Two fibre-optic barrels pass through the front wall of a metal housing, and the gaps round them would let radio noise out. We want one seal that closes both and connects barrels and wall electrically.

Take the midpoint between the barrel axes as datum. The barrels are 2.9 across and lie 3.125 to each side. Each has a flange 4.0 across, whose front face stands 1.0 behind the wall. The seat between wall and flanges is 11.0 wide and 5.0 high, centred on the datum. The openings in the wall are 3.06 wide slots, open on the side from which the barrels come. A cover then closes that side and fills the slots to within 0.08 of the barrels, level with the wall's rear face.

The seal goes over the barrels before they are pressed into the seat from one side. It stays squeezed for life, by 15 to 25%, at 0 to 70 °C. Quantity: 50,000 a year.

The seal has to conduct and stay springy at 70 °C, so I use silicone filled with nickel graphite, transfer moulded.

A single plate of 10.7 × 4.8 covers both openings and leaves 0.15 at each end and 0.1 above and below in the seat. Its two holes are 2.9, the barrels' own size. The plate is 1.0 thick and just fills the gap.

Only the flanges press on the plate, so it needs extra thickness only there: two round beads, 4.1 across and 0.25 high, stand up on the flange side. Over a bead the free thickness is 1.25, and the 1.0 gap squeezes it by 20%. The other side is flat and serves as the mould's parting face. The outer corners are rounded by 0.5.

The model, in FreeCAD:

```python
"""Port gasket."""

import FreeCAD as App
import Part
from FreeCAD import Vector

PORT = 6.25 / 2
AXIS = 6.2
PORTS = [(-PORT, 0), (PORT, 0)]
BARREL = 2.9
SEAT_HALF = 5.5
FLANGE_D = 4
GASKET_T = 1.25
BEAD = 0.25
SEAT_FLOOR = 3.7

length = 2 * SEAT_HALF - 0.3
width = 2 * (AXIS - SEAT_FLOOR) - 0.2
gasket = Part.makeBox(length, width, GASKET_T - BEAD, Vector(-length / 2, -width / 2, 0))
corners = [e for e in gasket.Edges if abs(e.tangentAt(e.FirstParameter).z) > 0.9]
gasket = gasket.makeFillet(0.5, corners)

beads = [Part.makeCylinder(FLANGE_D / 2 + 0.05, BEAD, Vector(x, y, -BEAD)) for x, y in PORTS]
bores = [
    Part.makeCylinder(BARREL / 2, GASKET_T + 2, Vector(x, y, -BEAD - 1)) for x, y in PORTS
]

result = gasket.multiFuse(beads).cut(bores).removeSplitter()
Part.show(result)
```
